This ring is the moving part of a check valve on a gas strut's piston. It rubs a 16 mm steel bore and floats on a step 11.5 mm across and 2.8 mm long, between a shoulder (the datum) that has four flats 14.8 mm apart and, at 2.8 mm, a washer with four notches 3 mm wide, cut in to a radius of 5.5 mm. Dragged onto the shoulder it must cover the flats; dragged onto the washer it must let gas pass inside it to the notches, and in both places it keeps the piston central. It works in nitrogen and oil from -30 to +80 °C; make 200,000 a year.

Friction on the bore is what works the valve, so the ring must always press outward. Hard NBR does that by its own spring and stands the oil. It is moulded 16.6 mm across and closes to 16 mm in the tube.

The 13.4 mm bore closes to about 12.8 mm. That leaves 0.65 mm round the step for gas, and still overlaps the shoulder's flats by 1 mm a side when the valve shuts.

A plain ring with that gap would let the piston drop to one side. Five round lugs reach inward, to 11.6 mm once fitted, and centre the piston with 0.1 mm of play while gas passes between them. Five lugs against four notches means that only one can ever stand squarely in a notch.

A thickness of 2 mm on a 2.8 mm step gives 0.8 mm of travel to open. The outer edges are rounded by 0.3 mm, so they slide into the tube without catching. The section is simple enough for compression moulding.

The part in FreeCAD (millimetres):

```python
"""Piston ring. Rubs the bore and floats on the piston's small step as a check valve."""

import math

import FreeCAD as App
import Part
from FreeCAD import Vector

TUBE_D = 18
WALL = 1
BORE = TUBE_D - 2 * WALL
STEP_D = 11.5
RING_D, RING_BORE, RING_L, RING_EDGE = 16.6, 13.4, 2, 0.3  # as moulded; the tube closes it up
LUGS, LUG_D, LUG_BORE = 5, 2, STEP_D + RING_D - BORE + 0.1  # once fitted they centre the piston, with the bypass between them

ring = Part.makeCylinder(RING_D / 2, RING_L).cut(Part.makeCylinder(RING_BORE / 2, RING_L))
lug = Part.makeCylinder(LUG_D / 2, RING_L, Vector((LUG_BORE + LUG_D) / 2, 0, 0))
lugs = [lug.rotated(Vector(0, 0, 0), Vector(0, 0, 1), i * 360 / LUGS) for i in range(LUGS)]
ring = ring.multiFuse(lugs).removeSplitter()
rims = [
    e for e in ring.Edges
    if isinstance(e.Curve, Part.Circle) and math.isclose(e.Curve.Radius, RING_D / 2)
]
ring = ring.makeFillet(RING_EDGE, rims)

result = ring
Part.show(result)
```
